- Carries an emergency stop button between the two ears of a robot's tail fork.
- Datum: the fork's axis, z, with x toward the robot's body.
- The ears' inner faces lie at z = ±28.5. Each ear belongs to its own half of the shell, and the halves close along z. Each offers two M2.5 screws at x = 7.4, y = ±7.4.
- Button: M16 thread, 8 mm long; its seat faces rearward at x = 3.4. Locking ring 21 mm across and 3 mm thick; body 21 mm deep.
- The body must end clear of the shell, about 34 mm ahead of the axis.
- A hard slap on the button gives 100 N along x.
- Indoor use, two a year.

Two pieces a year need no tooling, so this is a plain bar printed in PA12. It fills the 57 mm between the ears with no play, so it isn't slipped in between them: it is screwed to one ear, and the other half of the shell then closes on it. A print can come out a few tenths of a millimetre long; its ends are then filed back to 57 mm before the inserts go in.

The bar is 8 mm thick, which leaves 2.25 mm of nylon on each side of the 3.5 mm holes for threaded inserts. Those holes are 6.5 mm deep, two at each end.

The button's thread is only 8 mm long, so the panel is thinned to 3 mm by a 24 mm recess that also takes the locking ring. The panel hole is 16.2 mm.

A width of 28 mm leaves a 2 mm rim on both sides of the recess. Taken as a beam on its ends, the bar sees about 32 MPa there under 100 N, roughly two thirds of what printed PA12 bears.

The part in CadQuery (millimetres):

```python
"""Stop holder. A bar between the ears of the tail's fork; two screws of each ear hold it. z is the fork's axis, with 0 midway between the ears, and x points toward the robot's body."""

import cadquery as cq

SERVO_W = 47
DISC_T = 4.7
DISC_GAP = 0.3
BOLT_CIRCLE = 21
LEAD_IN = 0.5
EAR_IN = SERVO_W / 2 + DISC_GAP + DISC_T
HOLDER_X, HOLDER_T, HOLDER_W, HOLDER_EDGE, PANEL_T, PANEL_HOLE, PANEL_RECESS = 3.4, 8, 28, 2, 3, 16.2, 24
HOLDER_INSERT, HOLDER_INSERT_DEPTH = (3.5, 5), 6.5  # M2.5 heat-set insert

holder = (
    cq.Workplane("XY")
    .center(HOLDER_X + HOLDER_T / 2, 0)
    .box(HOLDER_T, HOLDER_W, 2 * EAR_IN)
    .edges("|Z")
    .fillet(HOLDER_EDGE)
    .faces("<Z or >Z")
    .edges()
    .chamfer(LEAD_IN)
    .copyWorkplane(cq.Workplane("YZ", origin=(HOLDER_X + HOLDER_T, 0, 0)))
    .cboreHole(PANEL_HOLE, PANEL_RECESS, HOLDER_T - PANEL_T)
)

inserts = (
    cq.Workplane("XY", origin=(0, 0, EAR_IN))
    .polarArray(BOLT_CIRCLE / 2, -45, 90, 2)
    .circle(HOLDER_INSERT[0] / 2)
    .extrude(-HOLDER_INSERT_DEPTH)
)
holder = holder.cut(inserts).cut(inserts.mirror("XY"))

result = holder
```
